Small gears on two of a robot's motors are kept on their shafts by a screw in the shaft's end. Between screw and gear goes this part; the same one must serve both motors.

- The gears' bores are 22 and 19 mm. The gears stand 5 and 1 mm past their shafts' ends, so nothing supports the part inside the bore.
- Round the bore each gear has a flat face at least 39 mm across, broken only by the bore's keyway, 6 mm wide and 2.8 mm deep.
- The screw is an M6 cap screw with a 10 mm head. It goes in with medium thread locker.
- The housing leaves a round space of 32 mm.
- Spur gears give no thrust. About 1 kN from the screw is enough to hold the gear to its shoulder.
- It runs in grease. Two go into each robot, 800 a year.

The larger bore decides the size. A diameter of 28 mm laps 3 mm onto the gear round the 22 mm bore, except at the keyway, where it laps almost nothing, and keeps 2 mm from the housing.

The part bridges that bore like a small plate, loaded by the screw's head. With 1 kN and 3 mm of thickness the stress is about 1.6 × 1,000 / 3² = 180 MPa, under the 235 MPa of S235. At 2 mm it would be 400 MPa and the plate would dish. The screw must be tightened lightly for the same reason, to about 0.2 × 1 kN × 6 mm = 1.2 N m, and the thread locker keeps it from working loose.

A standard M6 washer is too small to span the bore. This one is a flat disc with a 6.6 mm hole, laser-cut from 3 mm sheet without tooling.

The part in OpenSCAD (millimetres):

```openscad
// End washer.

$fn = 96;

end_screw_clearance = 6.6;  // M6
end_washer_d = 28;
end_washer_t = 3;
eps = 0.01;

module end_washer() {
    difference() {
        cylinder(d = end_washer_d, h = end_washer_t);
        translate([0, 0, -eps])
            cylinder(d = end_screw_clearance, h = end_washer_t + 2 * eps);
    }
}

end_washer();
```
